- Petrol tank for a long-endurance drone; at least 5.7 litres, 100 a year.
- Datum: fuselage axis, midway between two frames.
- Length: 185 mm free between the frames.
- Above: two bars, 86 mm either side of centre, undersides 74 mm above the axis. The tank is strapped up against them.
- Around it: the skin leaves 128 mm each side at the widest and 102 mm each side at 81 mm below the axis. The belly lies 99 mm below the axis at the middle and 95 mm at 69 mm out.
- Connections: outlet, fill-and-drain and return hoses come from the rear; a vent valve needs the highest point. All use rubber bushings for 12 mm holes. The hoses pass through the rear frame, which is open to 70 mm either side of centre, from 85 mm below the axis to 74 mm above, but for a tab 44 mm wide in the middle that hangs down to 48 mm above the axis.
- Load: full of fuel at 3 g, about 140 N; engine vibration.
- It cannot be taken out once the fuselage is bonded.

A tank that can never come out should have no seam to leak. Rotational moulding gives a one-piece hollow body from a simple mould, which suits 100 a year better than a blow-moulding tool. HDPE stands petrol and vibration.

The body is 228 × 178 × 163 mm with an even 2.5 mm wall, and holds 5.9 litres. Its roof is flat, to bear on the two bars. The lower long edges have a 48 mm radius: with 16 mm, as on the upper edges, the corners would run into the skin. The ends are rounded by 12 mm, which also helps the powder to coat the mould evenly.

Three 12 mm ports lie in the rear wall, two low for outlet and filling or draining, one high for the return. The vent port is in the roof. The ports are drilled after moulding, so that each bushing gets a clean edge.

The tank needs room to grow. Moulded HDPE varies by about 1% and petrol swells it by about 2%, so a body 184 mm long and 168 mm high, which fits only at its nominal size, can become 189.5 mm long, 4.5 mm more than the frames leave, and its floor can reach 99 mm below the axis, where the belly leaves 95 mm. At 178 × 163 mm it grows to 183.4 mm at most, and its floor reaches 94 mm below the axis. The 48 mm radius then keeps the lower corners 0.7 mm clear of the skin at 81 mm below the axis, where 45 mm would run about 1 mm into it. The two low ports lie 69 mm below the axis, so that their bushings stay on the flat of the wall. If it is moulded 1% small, the tank still holds 5.7 litres.

CAD program (build123d, mm):

```python
"""Tank. The origin is its middle, 7.5 mm below the fuselage axis; y points aft and z up."""

from build123d import *

PYLON_PLATE_Z = 74
TANK, TANK_WALL = (228, 178, 163), 2.5  # moulding scatter and petrol can add 3% to its size
TANK_PORTS = [(40, -69), (-40, -69), (60, 50)]
TANK_VENT_Y = 62
TANK_PORT_D = 12
ASTERN = Rot(-90, 0, 0)
DOWN = (Align.CENTER, Align.CENTER, Align.MAX)


def hole(places, d, depth, above=0.0):
    """Holes that go down from each place."""
    with Locations(*[(p if isinstance(p, Location) else Pos(*p)) * Pos(0, 0, above) for p in places]):
        Cylinder(d / 2, depth + above, align=DOWN, mode=Mode.SUBTRACT)


TANK_R = (16, 48, 12)  # upper and lower edges along it, and round its ends
TANK_Z = PYLON_PLATE_Z - TANK[2] / 2


def tank_body(wall=0.0):
    with BuildPart() as body:
        Box(*(size - 2 * wall for size in TANK))
        for k, r in ((-1, TANK_R[0]), (0, TANK_R[1])):
            fillet(body.edges().filter_by(Axis.Y).group_by(Axis.Z)[k], r - wall)
        fillet(body.faces().filter_by(Axis.Y).edges(), TANK_R[2] - wall)
    return body.part


TANK_SEATS = [Pos(x, TANK[1] / 2, z - TANK_Z) * ASTERN for x, z in TANK_PORTS] + [Pos(0, TANK_VENT_Y, TANK[2] / 2)]

with BuildPart() as tank:
    add(tank_body())
    add(tank_body(TANK_WALL), mode=Mode.SUBTRACT)
    hole(TANK_SEATS, TANK_PORT_D, 6)

result = tank.part
```
